- Taps a vacuum main that runs along a gripper's beam, and feeds one row of suction cups.
- Datum: middle of the beam's flat top, 90 wide; x points to the cups.
- Main: axis along the beam at x 10, 17.5 above the top. A hose union with a G1/2 stud, 11 long and 24 across flats, enters from each side.
- Outlet: a G1/4 fitting, stud 7 long, at the same height, looking along +x.
- Beam: a T-slot with M8 nuts runs along it at x −22.5. A screw there may be tightened to 20 N m.
- Vacuum 0.6 bar, up to 150 l/min through the main, whose hose has a 19 mm bore.
- Light weight helps: it rides at the end of a robot arm.
- Seven per robot, 1,400 a year.

Three ports and one screw fit in a plain block, so it is sawn from aluminium flat bar, then drilled and tapped in a jig. It measures 60 × 44 × 35 mm.

The height of 35 mm puts the main's axis in the middle, 17.5 mm up, with 7 mm of metal above and below the G1/2 threads. The unions' hexagons clear the beam too, at 14 mm to a corner.

Along the beam, 44 mm leaves 18 mm between the two 13 mm threads. The drillings meet in the middle at about 19 mm, the bore of the hose, so the block does not throttle the main. The G1/4 port is drilled from the front until it breaks into them.

A single M8 screw passes through behind the main, straight above the slot. About 17.5 mm of metal separates its hole from the G1/2 thread, so it cannot leak.

The model, in CadQuery:

```python
"""Branch block. The origin lies on the beam's top, under the main's axis: 10 ahead of the beam's middle."""

import cadquery as cq

CLEAR = {3: 3.4, 4: 4.5, 5: 5.5, 6: 6.6, 8: 9, 10: 11, 12: 13.5, 16: 17.5, 20: 22, 24: 26}
GRID = 45
G12_D = 20.96
G12_PITCH = 1.814
G14_D = 13.16
G14_PITCH = 1.337
MAIN_X = 10
BRANCH_W, BRANCH_H, BRANCH_BACK, BRANCH_FRONT = 44, 35, -41, 19  # width along the beam, height, and x of the back and the front from the main's axis

block = (
    cq.Workplane("XY", origin=(BRANCH_BACK, 0, 0))
    .box(BRANCH_FRONT - BRANCH_BACK, BRANCH_W, BRANCH_H, centered=(False, True, False))
)

# G1/2
for side in ("<Y", ">Y"):
    block = (
        block.faces(side)
        .workplane(origin=(0, 0, BRANCH_H / 2))
        .cboreHole(G12_D - G12_PITCH, G12_D, 13)
    )

# G1/4
block = (
    block.faces(">X")
    .workplane(origin=(0, 0, BRANCH_H / 2))
    .cboreHole(G14_D - G14_PITCH, G14_D, 9, depth=BRANCH_FRONT - 4)
)

# screw
block = (
    block.faces(">Z")
    .workplane(origin=(-GRID / 2 - MAIN_X, 0, 0))
    .hole(CLEAR[8])
)

result = block
```
